- Carries the video antenna above and behind a quadcopter's tail.
- Datum: midway between two posts, on the deck that they stand on; y rearward.
- Posts: hexagons, 5 mm across flats, 19 mm high, at x = ±10.25, flats facing sideways; their top 4 mm are turned down to 4.5 mm diameter. The ears of a battery socket are screwed down on their tops afterwards.
- The socket's body, 15.6 mm wide and 8.2 mm long, hangs 3.7 mm below the post tops. A plug goes in from above, and thick leads reach its underside from the front.
- Antenna jack: SMA, 6.35 mm thread, with a hexagon behind the panel 8 mm across flats and 2 mm thick, and a thin cable below. It must not turn when the antenna is tightened.
- The craft flies nose down much of the time.
- Load: 30 N rearward at the antenna's thread.
- Outdoors, dry; 400 needed each year.

Two sockets slide over the posts, and the battery socket's ears then keep them down, so the mast needs no screws of its own. The hexagon bores have 0.2 mm of play all round. The sockets' tops are cut back to let the battery socket's body hang between them.

The head stands 28 mm behind the posts and 39 mm above the deck, clear of the battery plug. It leans back 17°, so the antenna comes upright when the craft flies nose down.

One leg would be in the cable's way. Two legs spread from the head to the posts, with the cable between them. They are 17.4 mm tall at their feet, since a rearward pull bends them in that direction.

The jack's hexagon slides up between the legs into a matching pocket under a 3 mm panel and can't turn. This closed, leaning shape would need a complicated mould, so it is printed in PA12. The 30 N pull is to be tested.

The part in FreeCAD (millimetres):

```python
"""Antenna mast. Two sockets over the rear standoffs, and two legs that meet in a head for the SMA bulkhead; z = 0 is its foot, and y = 0 lies 75.3 mm ahead of the standoffs' middle."""

import math

import FreeCAD as App
import Part
from FreeCAD import Vector

SIDES = (1, -1)
BOTTOM_T = 2.5
ARM_T = 6
MIDDLE_T = 2.5
TOP_T = 2
POST_H = 23
Z_BOTTOM = 5
Z_ARM = Z_BOTTOM + BOTTOM_T
Z_MIDDLE = Z_ARM + ARM_T
Z_DECK = Z_MIDDLE + MIDDLE_T
Z_TOP = Z_DECK + POST_H
Z_ROOF = Z_TOP + TOP_T
TAIL_POST = (10.25, 75.3)  # XT60E1-M screws, 20.5 apart
FIT = 0.2
LEAD_IN = 0.3
TAIL_POST_H = 19
MAST_SOCKET, MAST_SOCKET_R = (8.4, 9.6), 2.6
MAST_Y, MAST_Z, MAST_LEAN, MAST_HEAD, MAST_HEAD_T = 103.5, 55, 17, 12.2, 3
LEG_FOOT, LEG_FOOT_AT, LEG_TOP, LEG_TOP_X = (5.6, 17.4), (11.5, 78.2), (4.6, 11.4), 3.3
SMA_D = 6.35
SMA_AF = 8
SMA_HEXAGON_H = 2
POST_AF = 5
XT_BODY = (15.6, 8.2)
XT_PROUD = 0.3
XT_DEEP = 8
XT_FLOOR = 2
Z_SOCKET = Z_DECK + TAIL_POST_H
Z_SOCKET_BASE = Z_ROOF + XT_PROUD - XT_DEEP - XT_FLOOR


def pair(point):
    return [Vector(s * point[0], point[1], 0) for s in SIDES]


def hexagon(across_flats, center):
    """A hexagon with two of its flats facing along x."""
    radius = across_flats / 2 / math.cos(math.radians(30))
    angles = [math.radians(30 + 60 * i) for i in range(6)]
    points = [center + Vector(radius * math.cos(a), radius * math.sin(a), 0) for a in angles]
    return Part.makePolygon(points + points[:1])


def rounded_rectangle(width, height, radius, center=Vector(0, 0, 0)):
    x, y = width / 2, height / 2
    a, b = x - radius, y - radius
    up = Vector(0, 0, 1)

    def line(x1, y1, x2, y2):
        return Part.makeLine(center + Vector(x1, y1, 0), center + Vector(x2, y2, 0))

    def corner(cx, cy, start):
        return Part.makeCircle(radius, center + Vector(cx, cy, 0), up, start, start + 90)

    return Part.Wire([
        line(-a, -y, a, -y),
        corner(a, -b, 270),
        line(x, -b, x, b),
        corner(a, b, 0),
        line(a, y, -a, y),
        corner(-a, b, 90),
        line(-x, b, -x, -b),
        corner(-a, -b, 180),
    ])


def prism(wire, height):
    return Part.Face(wire).extrude(Vector(0, 0, height))


def mast_head(z=MAST_Z):
    """The top face of the mast's head, leaning back."""
    return App.Placement(Vector(0, MAST_Y, z), App.Rotation(Vector(1, 0, 0), -MAST_LEAN))


head = mast_head(MAST_Z - Z_DECK).toMatrix()

head_h = MAST_HEAD_T + SMA_HEXAGON_H
block = prism(rounded_rectangle(MAST_HEAD, MAST_HEAD, 3.5, Vector(0, 0, -head_h)), head_h)
block = block.makeFillet(0.8, [e for e in block.Edges if e.CenterOfMass.z > -0.01])
block = block.transformed(head)

sockets = [prism(rounded_rectangle(*MAST_SOCKET, MAST_SOCKET_R, p), TAIL_POST_H) for p in pair(TAIL_POST)]

legs = []
for side in SIDES:
    foot = App.Placement(
        Vector(side * LEG_FOOT_AT[0], LEG_FOOT_AT[1], LEG_FOOT[1] / 2),
        App.Rotation(Vector(1, 0, 0), -90),
    )
    bottom = rounded_rectangle(*LEG_FOOT, 2).transformed(foot.toMatrix())
    top = rounded_rectangle(*LEG_TOP, 2, Vector(side * LEG_TOP_X, 0, -2)).transformed(head)
    legs.append(Part.makeLoft([bottom, top], True, True))

mast = block.multiFuse(sockets + legs).removeSplitter()

for p in pair(TAIL_POST):
    mast = mast.cut(prism(hexagon(POST_AF + 2 * FIT, p), TAIL_POST_H + 1))
    mouth_af = POST_AF + 2 * (FIT + LEAD_IN)
    lead_in = Part.makeLoft([
        hexagon(mouth_af, p),
        hexagon(mouth_af - 4 * LEAD_IN, p + Vector(0, 0, 2 * LEAD_IN)),
    ], True, True)
    mast = mast.cut(lead_in)

hole = Part.makeCylinder(SMA_D / 2 + FIT, MAST_HEAD_T, Vector(0, 0, -MAST_HEAD_T))
mast = mast.cut(hole.transformed(head))

# The jack's hexagon slides up between the legs into a pocket, which keeps it from turning.
pocket = prism(hexagon(SMA_AF + FIT, Vector(0, 0, -MAST_HEAD_T - TAIL_POST_H)), TAIL_POST_H)
mast = mast.cut(pocket.transformed(head))

# Room for the battery socket's body
room_x, room_y = XT_BODY[0] + 2 * FIT, MAST_SOCKET[1] + FIT
room_h = Z_SOCKET - Z_SOCKET_BASE + FIT
room = Part.makeBox(room_x, room_y, room_h, Vector(-room_x / 2, TAIL_POST[1] - room_y / 2, TAIL_POST_H - room_h))
mast = mast.cut(room)

result = mast.removeSplitter()
Part.show(result)
```
